- Holds the foot of a fixed gear pin in the aluminium deck of a servo, and carries the underside of the lowest gear on that pin.
- Datum: top of the deck's boss, z = 0, up positive. The boss is 8 across.
- Hole in the boss: 5.5 H7 to 3.9 deep, then drilled slightly smaller to a floor at 4.4; 0.3 chamfer at the mouth.
- Pin: hardened and ground, 3.47 thick. It stands on the floor of the hole and must come out by hand whenever gears are changed.
- Gear: steel, underside at z = 0.4, flat and 27 across, with the 6.2 end of its pinion flush in the middle, up to 3,200 rpm, greased.
- Side load from the pin: 530 N at a stall of about two seconds.
- Quantity: 1,500 a year.

Two things rub here: a pin that is drawn out at each gear change, and a gear face at 3,200 rpm. Bare aluminium would wear under both, so I turn a flanged bush in phosphor bronze and ream it.

The bore is 3.5, which gives the pin 0.03 of play and lets it slip out by hand. Pressing the bush in closes the bore by up to about 0.02, so it is turned 0.1 small and reamed to 3.5 only when the bush is in the deck. The hole leaves 0.7 under the bush for the reamer's lead. The body is 3.7 long and ends inside the finished part of the hole. Averaged over about 3.8 mm of bore, 530 N is 530 / (3.47 × 3.8) = 40 MPa.

The flange is 0.4 thick, which puts the gear at its height, and 7 across, so it carries the pinion's end and a narrow ring of the wheel round it, and stays within the boss.

The body is 5.53, or 0.03 over the hole, with a js7 tolerance, so that a turned bush still grips in an H7 bore. A 0.3 chamfer at the foot starts it, and another at the mouth leads the pin in.

The model, in CadQuery:

```python
"""Deck bush."""

import cadquery as cq

LEAD_IN = 0.3
TURNED_PRESS = 0.03  # the body's oversize in its hole, on the diameter; the seat is turned and not ground
CENTRE_BORE = 3.5  # for the 3.47 pin, as reamed in the deck; the bush is turned with 3.4
FLANGE_T = 0.4
DECK_BUSH_D, DECK_BUSH_L, DECK_FLANGE_D = 5.5, 3.7, 7  # the centre pin slips into it and stands on the floor of its hole


def half_section(*corners):
    """Half the section of a round piece, from (diameter, z) corners."""
    return cq.Workplane("XZ").polyline([(d / 2, z) for d, z in corners]).close()


def bush(bore, lead, seat_d, length, flange_d, flange_t):
    """A flanged bush: the flange stands on z = 0, and the body is pressed in below."""
    body = seat_d + TURNED_PRESS
    return half_section(
        (bore, -length), (body - 2 * LEAD_IN, -length), (body, LEAD_IN - length), (body, 0), (flange_d, 0), (flange_d, flange_t),
        (bore + 2 * lead, flange_t), (bore, flange_t - lead)).revolve(360, (0, 0, 0), (0, 1, 0))


result = bush(CENTRE_BORE, LEAD_IN, DECK_BUSH_D, DECK_BUSH_L, DECK_FLANGE_D, FLANGE_T)
```
